The back stop of a shear is locked by a screwed rod that presses sideways on its sliding rack. This small piece goes between rod and rack, so that the rod's turning end never touches the rack.
- Datum: the rack's axis; x toward the rod, z up, mm.
- Rack: C45 steel, 45 square, standing on its corner. Its upper right flank slopes at 45 degrees and passes x 19.8 at z 12. It must not be marked, as it slides in a close guide.
- Bore: along x at z 12, 8.5 across, from the rack to x 44; from there to x 74 it is threaded M10 for the rod.
- The rod needs at least 15 mm of thread engaged when tight.
- It must slide freely, and is changed when worn. 300 a year.

Brass is softer than the steel rack, so the pad wears and the flank stays clean. Round C360 rod, 8 across, slides in the 8.5 bore as it comes, and needs only sawing and tumbling.

One end is mitred at 45 degrees, so it lies flat on the flank over some 70 mm² instead of digging in with an edge. The flat also keeps the pad from turning with the rod.

The length is 30, measured on the pad's axis. From the flank at x 19.8 it reaches to x 49.8, about 6 past the end of the thread. The rod can therefore always press on it before running out of thread, and still has 24 mm engaged. The square end simply takes the rod's push.

CAD program (CadQuery, mm):

```python
"""Lock pad. Along x; origin in the middle of the mitred end, which lies on the rack's flank."""

import cadquery as cq

LOCK_PAD_D = 8
LOCK_PAD_L = 30

pad = (
    cq.Workplane("YZ", origin=(LOCK_PAD_L, 0, 0))
    .circle(LOCK_PAD_D / 2)
    .extrude(-(LOCK_PAD_L + LOCK_PAD_D))
)

mitre = (
    cq.Workplane("XZ")
    .polyline([
        (-2 * LOCK_PAD_D, 2 * LOCK_PAD_D),
        (-2 * LOCK_PAD_D, -2 * LOCK_PAD_D),
        (2 * LOCK_PAD_D, -2 * LOCK_PAD_D),
    ])
    .close()
    .extrude(LOCK_PAD_D, both=True)
)

result = pad.cut(mitre)
```
